- Closes the base of a small tracked robot and carries its lift-off head.
- Datum: robot's middle at desk level; x left, y back, z up, in mm.
- Below: a tray 39 x 66 outside, edge at z 17.8, with end lips whose outer faces are at y ±31.2, 1.6 high. Four 2 mm tapping screws, 10 long, come up at (±15.9, ±7) from z 13.8. Two tongues on its rear wall close the cover's port windows from below: 9.2 wide at x 7, up to z 22.9, and 3.2 wide at x -7, up to z 23.1.
- Above: a head 39.5 wide. Its flat underside starts at y -16, z 45, and falls 6.5° to the rear.
- Magnetic connector: oval body 20 x 6, 9.5 tall, top centred at (0, 2.1, 44.0) and tilted 8° down to the rear. Its plate underneath has screw holes 25 apart.
- Inside: a board with its top at z 23.2. A USB-C socket at x 7 and a slide switch at x -7 face the rear. Plug bodies are 12.35 x 6.5.
- Loads: 20 N down on the head, 5 N up at the connector.
- 300 a year, for classroom desks.

Two things fix this shape: a sloping seat for the head, and room below it for a connector and its lead. The cover is a 1.6 mm ABS shell, printed on its side so that nose, roof slopes and deck come out smooth. Supports inside carry the upper wall.

The roof rises at 28° from both ends to a neck, whose deck slopes 6.5° to match the head. A plinth 31 x 23 mm and 0.4 mm high carries the head, so it leaves an even seam at the front and sides.

The connector comes up through an oval hole with 0.2 mm of play. Two bosses under the deck take its screws and the 5 N pull. Four more bosses, tied to the side walls, take the last 6 mm of the tray's screws.

At the tail, a bay 6.8 mm high and 0.8 mm deep lets the plug's body in far enough to seat, and gives a fingernail room at the switch.

The model, in CadQuery:

```python
"""Cover."""

import math
import cadquery as cq

WALL = 1.6
RIB = 1.2
FIT = 0.2
EDGE_R = 2.5
LEAD_IN = 0.3
SHORT_SCREW = 8
LONG_SCREW = 10
BOSS_D = 4.4
PILOT_D = 1.6
BODY_W, BODY_L, BELLY_Z, SEAM_Z = 39, 66, 6, 17.8
CHIN_Z, CHIN_RUN, CHIN_R = 12, 4, 3.5
NOSE_Z, TAIL_Z, ROOF_ANGLE, CREASE_R = 32, 31, 28, 3
NECK_Y, NECK_Z, DECK_TILT = -16, 44.6, 6.5
PLINTH_W, PLINTH_L, PLINTH_H, PLINTH_Y = 31, 23, 0.4, 16.5
POST_X = 15.9
POST_Y = 7
POST_SEAT_Z = 13.8
COVER_BOSS_H = 8.5
INNER_X = BODY_W / 2 - WALL
INNER_Y = BODY_L / 2 - WALL
CHIN_TAPER = 1.5
DOCK_L = 20
DOCK_W = 6
DOCK_Y = 18
DOCK_Z = 1.5
DOCK_PLUG_H = 9.5
DOCK_PLATE_T = 1.6
DOCK_SCREW_X = 12.5
DRIVE_REAR = INNER_Y - FIT
DRIVE_Z = 22
DRIVE_T = 1.2
PORT_SETBACK, BAY_W, BAY_H, BAY_DEPTH, NAIL_ROOM = 2.5, 12.6, 6.8, 0.8, 3.6  # the bay takes the 12.35 x 6.5 body of a USB Type-C plug
BASE_USB, BASE_SWITCH = (7, DRIVE_REAR - PORT_SETBACK, 180), (-7, DRIVE_REAR - PORT_SETBACK, 180)
USB_H = 3.26
USB_HOLE_W = 9.6
USB_HOLE_H = 3.9
SWITCH_H = 1.4
LEVER_SLOT_W = 3.6
LEVER_SLOT_H = 1.6
DECK = cq.Location((0, NECK_Y, NECK_Z), (1, 0, 0), -DECK_TILT)
HEAD = DECK * cq.Location((0, 0, PLINTH_H), (1, 0, 0), -CHIN_TAPER)
DOCK = HEAD * cq.Location((0, DOCK_Y, DOCK_Z))


def tan(degrees):
    return math.tan(math.radians(degrees))


def about(middle, size):
    return middle - size / 2, middle + size / 2


def facing_down(place):
    """A workplane at a place, turned over; its holes run up the place's z."""
    return cq.Workplane(cq.Plane(place * cq.Location((0, 0, 0), (1, 0, 0), 180)))


def tail_cutter(x, z, radius, depth):
    """A rounded block between two pairs of coordinates, reaching into the tail."""
    return (
        cq.Workplane("XZ", origin=(sum(x) / 2, BODY_L / 2, sum(z) / 2))
        .rect(x[1] - x[0], z[1] - z[0])
        .extrude(depth)
        .edges("|Y")
        .fillet(radius)
    )


def port_bay(usb, switch, board_top):
    """A shallow bay round a USB-C socket and a switch, for the plug's body and a fingernail."""
    ends = [*about(usb[0], BAY_W), *about(switch[0], 2 * NAIL_ROOM)]
    return tail_cutter((min(ends), max(ends)), about(board_top + USB_H / 2, BAY_H), RIB, BAY_DEPTH)


def base_skin(inset=0):
    """The base's outside; with an inset, the room in it."""
    half = BODY_L / 2
    ridge_y = (TAIL_Z - NOSE_Z) / (2 * tan(ROOF_ANGLE))
    hull = [(-half, CHIN_Z), (CHIN_RUN - half, BELLY_Z), (half - CHIN_RUN, BELLY_Z), (half, CHIN_Z), (half, TAIL_Z),
            (ridge_y, NOSE_Z + (half + ridge_y) * tan(ROOF_ANGLE)), (-half, NOSE_Z)]
    side = cq.Workplane("YZ").polyline(hull).close()
    if inset:
        side = side.offset2D(-inset)
    skin = (
        side.extrude(BODY_W / 2 - inset, both=True)
        .edges("|X").filter(lambda e: e.Center().z < SEAM_Z)
        .fillet(CHIN_R - inset)
        .edges("|X").filter(lambda e: SEAM_Z < e.Center().z < NECK_Z)
        .fillet(CREASE_R - inset)
        .faces("|X").edges()
        .fillet(EDGE_R - inset)
    )
    # the neck, which carries the sloping deck
    neck = (
        cq.Workplane("XY", origin=(0, NECK_Y / 4, NOSE_Z))
        .rect(BODY_W - 2 * inset, -1.5 * NECK_Y - 2 * inset)
        .extrude(NECK_Z - NOSE_Z + WALL)
        .edges("|Z")
        .fillet(EDGE_R - inset)
    )
    above_deck = (
        cq.Workplane(cq.Plane(DECK * cq.Location((0, 0, -inset))))
        .box(2 * BODY_L, 2 * BODY_L, BODY_L, centered=(True, True, False))
    )
    return skin.union(neck).cut(above_deck)


def port_windows():
    """(x, width, sill, lintel) of the USB-C socket's and the switch's windows in the tail."""
    top = DRIVE_Z + DRIVE_T
    return [(BASE_USB[0], USB_HOLE_W, *about(top + USB_H / 2, USB_HOLE_H)), (BASE_SWITCH[0], LEVER_SLOT_W, *about(top + SWITCH_H / 2, LEVER_SLOT_H))]


def make_cover():
    above_seam = (
        cq.Workplane("XY", origin=(0, 0, SEAM_Z))
        .box(2 * BODY_W, 2 * BODY_L, BODY_L, centered=(True, True, False))
    )
    cover = base_skin().cut(base_skin(WALL)).intersect(above_seam)

    plinth = (
        cq.Workplane(cq.Plane(DECK * cq.Location((0, PLINTH_Y, 0))))
        .placeSketch(cq.Sketch().rect(PLINTH_W, PLINTH_L).vertices().fillet(2 * EDGE_R))
        .extrude(PLINTH_H, taper=45)
    )
    cover = cover.union(plinth)

    posts = (
        cq.Workplane("XY", origin=(0, 0, SEAM_Z))
        .rarray(2 * POST_X, 2 * POST_Y, 2, 2)
        .circle(BOSS_D / 2)
        .extrude(COVER_BOSS_H)
    )
    webs = (
        cq.Workplane("XY", origin=(0, 0, SEAM_Z))
        .rarray(POST_X + INNER_X, 2 * POST_Y, 2, 2)
        .rect(INNER_X - POST_X, BOSS_D)
        .extrude(COVER_BOSS_H)
    )
    cover = (
        cover.union(posts)
        .union(webs)
        .copyWorkplane(facing_down(cq.Location((0, 0, SEAM_Z))))
        .rarray(2 * POST_X, 2 * POST_Y, 2, 2)
        .cskHole(PILOT_D, PILOT_D + 2 * LEAD_IN, 90, LONG_SCREW - SEAM_Z + POST_SEAT_Z + 1)
    )

    # The dock's half comes up through the deck and is screwed to two bosses
    dock_seat = DOCK * cq.Location((0, 0, -DOCK_PLUG_H))
    dock_screws = [(side * DOCK_SCREW_X, 0) for side in (1, -1)]
    bosses = (
        cq.Workplane(cq.Plane(dock_seat))
        .pushPoints(dock_screws)
        .circle(BOSS_D / 2)
        .extrude(DOCK_PLUG_H - DOCK_Z - PLINTH_H)
    )
    cover = (
        cover.union(bosses)
        .copyWorkplane(facing_down(dock_seat))
        .pushPoints(dock_screws)
        .cskHole(PILOT_D, PILOT_D + 2 * LEAD_IN, 90, SHORT_SCREW - DOCK_PLATE_T + 0.5)
    )
    dock_slot = (
        cq.Workplane(cq.Plane(DOCK))
        .slot2D(DOCK_L + 2 * FIT, DOCK_W + 2 * FIT)
        .extrude(-DOCK_PLUG_H)
    )
    cover = cover.cut(dock_slot)

    # windows for the USB-C socket and the switch
    for x, width, sill, lintel in port_windows():
        cover = cover.cut(tail_cutter(about(x, width), (BELLY_Z, lintel), (lintel - sill) / 3, WALL))
    return cover.cut(port_bay(BASE_USB, BASE_SWITCH, DRIVE_Z + DRIVE_T))


result = make_cover()
```
